Inside the elbow of a welding robot, loose rubber-covered leads, 4 to 10 mm thick, hang beside a toothed belt drive whose large pulley turns at up to 2500 rpm; we need 300 pieces a year that keep them out of it. Take the pulley's axis and the rear face of its reducer as datum, with distances measured backwards from that face: a bearing boss 118 mm across ends at 17 mm, the 9 mm belt runs from 40 to 49 mm, and the pulley, 107 mm across its flange, ends at 51 mm with screw heads to 54 mm. A tube 73.8 mm across turns slowly on the axis and ends at 61 mm, and its mouth must stay open. The belt leads to a 32-tooth pulley 215 mm sideways and 30 mm up; along the belt the leads stay within 100 mm sideways of the axis, and outside a radius of 103 mm a housing wall stands 25 to 31 mm back. The reducer's face offers M4 threads on a 140 mm circle at 70°, 135° and 225°, counted from sideways towards up. Only the leads lean on the piece, in dry, warm air.

The leads only lean on this guard, so stiffness matters little and shape matters most. I print it from PA12 powder, lying on its back wall; 300 a year would hardly repay a mould.

It is a cup with 2.5 mm walls, open towards the reducer. Its 58 mm outer radius leaves 2 mm round the pulley's flange, and the back wall clears the screw heads by 3.5 mm. The rim ends 19 mm from the reducer's face, 2 mm behind the bearing boss, a gap too narrow for the thinnest lead as far as 27 mm sideways at the upper wall and 41 mm at the lower; beyond that the cup is wider than the boss and the gap would grow, so two flaps, described below, close it. A 75 mm hole lets the tube turn with 0.6 mm all round.

The cup follows the belt to 120 mm sideways, 20 mm past the last lead. Beyond 100 mm from the axis its rim is cut back to 34 mm, which clears the housing wall by 3 mm and reaches 6 mm past the belt. Nearer the axis there is no housing wall behind which to end, and through a rim at 34 mm even the thickest lead, 10 mm, could fall into the belt. So the cup's upper and lower walls run on forwards there as two flaps, the upper from 26 mm sideways and the lower from 41 mm, where they clear the boss by 3 mm, both out to 100 mm from the axis. They end 3 mm from the reducer's face and, past its edge 75 mm from the axis, 3 mm from the housing's shoulder, which lies 27 mm in front of that face. They pass the reducer's edge with 2 mm to spare, and their front corners are cut off by 4 mm to clear the rounded corner inside the housing. No gap that is left lets the thinnest lead, 4 mm, through.

Three 10 mm pillars, 27 mm long, stand on the reducer's face over the M4 threads. Webs join them to the cup.

The part in OpenSCAD (millimetres):

```openscad
// Belt guard. X runs forwards along the pulley's axis, Y sideways and Z up; the reducer's rear face lies at x = 263, and the brief's distances count back from there.

$fn = 96;
eps = 0.01;

CLEAR = 4.5;            // M4
J4_GEAR_BACK = 46;
J4_AT = 312;
EAR_Y = 215;
EAR_Z = 30;
EAR_FRONT = 238;
BELT_GUARD = 58;
BELT_GUARD_WALL = 2.5;
BELT_GUARD_X = [203, 244];
BELT_GUARD_RUN = 120;

// into the J4 reducer's rear cover
BOLT_GRIP = 27;
BOLT_CIRCLE = 140;
BOLT_ANGLES = [70, 135, 225];
BOLT_SEAT = J4_AT - J4_GEAR_BACK - 3;

LEAD_TUBE = 74;
BELT_PITCH = 5;
BELT_LINE = 0.57;
BELT_SMALL = 32;        // teeth

function pulley_radius(count) = round(100 * (count * BELT_PITCH / PI / 2 - BELT_LINE)) / 100;

back = BELT_GUARD_X[0];
front = BELT_GUARD_X[1];

// each 3 behind its neighbour: the housing's wall, the reducer's face and the housing's shoulder
rim = EAR_FRONT - 9;
face_end = 260;
flap_end = 287;

along = atan2(EAR_Z, EAR_Y);    // from the pulley's axis along the belt

// What is cut off in front of the rim, as [x, distance along the belt]. Two flaps stay, from the bearing boss to the housing's wall; their corners clear the housing's.
waste = [
    [front, -70], [front, 34], [face_end, 34], [face_end, 59.5],
    [flap_end, 59.5], [flap_end, 83.5], [flap_end - 4, 87.5],
    [rim, 87.5], [rim, 140], [flap_end + 10, 140], [flap_end + 10, -70]
];

// The outline that wraps both pulleys, in Y and Z.
module outline(inset = 0) {
    hull() {
        circle(BELT_GUARD - inset, $fn = 360);
        translate([EAR_Y, EAR_Z])
            circle(pulley_radius(BELT_SMALL) + 9 - inset, $fn = 360);
    }
}

// Extrudes a Y-Z profile along X.
module prism(start, end) {
    translate([start, 0, 0])
        rotate([90, 0, 90])
            linear_extrude(end - start)
                children();
}

module shell() {
    difference() {
        prism(back, flap_end + 1) outline();
        prism(back + BELT_GUARD_WALL, flap_end + 2) outline(BELT_GUARD_WALL);

        translate([back - 1, BELT_GUARD_RUN, -100])
            cube([flap_end - back + 3, 200, 200]);

        rotate([along, 0, 0])
            linear_extrude(180, center = true)
                polygon(waste);

        prism(back - eps, front) circle(d = LEAD_TUBE + 1, $fn = 360);
    }
}

module screw_post(angle) {
    x = BOLT_SEAT - BOLT_GRIP;
    y = BOLT_CIRCLE / 2 * cos(angle);
    z = BOLT_CIRCLE / 2 * sin(angle);

    // web to the wall
    prism(x, front)
        difference() {
            hull() {
                translate([y, z]) circle(5);
                translate([0.75 * y, 0.75 * z]) circle(5);
            }
            outline(BELT_GUARD_WALL / 2);
        }
    prism(x, BOLT_SEAT) translate([y, z]) circle(5);
}

module screw_hole(angle) {
    prism(BOLT_SEAT - BOLT_GRIP - eps, BOLT_SEAT + eps)
        translate(BOLT_CIRCLE / 2 * [cos(angle), sin(angle)])
            circle(d = CLEAR);
}

difference() {
    union() {
        shell();
        for (angle = BOLT_ANGLES) screw_post(angle);
    }
    for (angle = BOLT_ANGLES) screw_hole(angle);
}
```
